A toothed belt runs on edge inside a slotted profile. Each of its two ends needs a body that ties it to the slide's carrier. The datum is the carrier's deck, with y from the profile's centre and x from the middle of the clamp.

- Belt: 15 mm wide, middle at z = 9.5, smooth back at y = −13.3.
- A grooved plate, 19 x 15 x 4.6 mm, lies on the belt's teeth, on the side toward the centre. It must be pressed against them.
- The belt is clamped outside the profile, and the body then goes in through the slot, 23 mm wide and centred.
- The slot's lips are at z = 19.8, and a cover strip passes at z = 23.
- The deck has M3 threads at x = ±6.2, y = −3.6.
- Room: 19.5 mm along x, and out to y = −17.3.
- Pull: up to 270 N. Volume: 6,000 a year.

The clamping force should close within the part, so the body is a closed frame round belt and plate. A frame of constant section is extruded in 6063-T6, sawn to 19 mm and drilled in a jig.

The window is 6.2 x 15.4 mm and gives belt and plate 0.4 mm of play, so that they slide in together. The belt's back rests on a 3.7 mm wall. The opposite side is 6.8 mm thick and has an M5 thread, whose set screw presses on the plate.

The same thick side takes two M3 screws from above, and its place at y = −3.6 keeps their heads within the slot. There the body rises to z = 20.2. The rest stops at 18.8 and slips 1 mm under the lip. At 16.8 mm wide, the body passes the 23 mm slot.

The model, in build123d:

```python
"""Clamp body. Here z counts from the underside of the profile, so the carrier's deck lies at z = 36.5."""

import math
from build123d import *

CLEAR = {2.5: 2.9, 3: 3.4, 4: 4.5, 6: 6.6}
BELT_PITCH, BELT_W, BELT_Z, TEETH = 3, 15, 46, 26
PITCH_R = TEETH * BELT_PITCH / (2 * math.pi)
TIP_R, BELT_BACK_R = PITCH_R - 0.38, PITCH_R + 0.86
CARRIER_DECK_Z = 36.5
CLAMP_L = 19
CLAMP_T = 4.6
CLAMP_PLAY = 0.4
CLAMP_BODY_YS, CLAMP_BODY_TOP, CLAMP_BOSS_TOP = (-17, -0.2), 55.3, 56.7
CLAMP_BOSS_Y = CLAMP_T + CLAMP_PLAY - TIP_R
CLAMP_SCREWS = [(side * 6.2, -3.6) for side in (-1, 1)]
DOWN = (Align.CENTER, Align.CENTER, Align.MAX)


def hole(d, depth):
    Cylinder(d / 2, depth, align=DOWN, mode=Mode.SUBTRACT)


def clamp_body_section():
    """A closed frame round the belt's end and its toothed plate; the thick side takes the screws."""
    outer, inner = CLAMP_BODY_YS
    with BuildSketch() as section:
        Polygon((outer, CARRIER_DECK_Z), (inner, CARRIER_DECK_Z), (inner, CLAMP_BOSS_TOP), (CLAMP_BOSS_Y, CLAMP_BOSS_TOP), (CLAMP_BOSS_Y, CLAMP_BODY_TOP), (outer, CLAMP_BODY_TOP), align=None)
        fillet(section.vertices(), 0.5)
        with Locations(((CLAMP_BOSS_Y - BELT_BACK_R) / 2, BELT_Z)):
            RectangleRounded(CLAMP_BOSS_Y + BELT_BACK_R, BELT_W + CLAMP_PLAY, 0.3, mode=Mode.SUBTRACT)
    return section.sketch


with BuildPart() as body:
    extrude(Plane.YZ * clamp_body_section(), CLAMP_L / 2, both=True)
    with Locations(*[(x, y, CLAMP_BOSS_TOP) for x, y in CLAMP_SCREWS]):
        hole(CLEAR[3], CLAMP_BOSS_TOP - CARRIER_DECK_Z)
    with Locations(Plane.XZ), Locations((0, BELT_Z, -CLAMP_BOSS_Y)):
        hole(5, CLAMP_BODY_YS[1] - CLAMP_BOSS_Y)

result = body.part
```
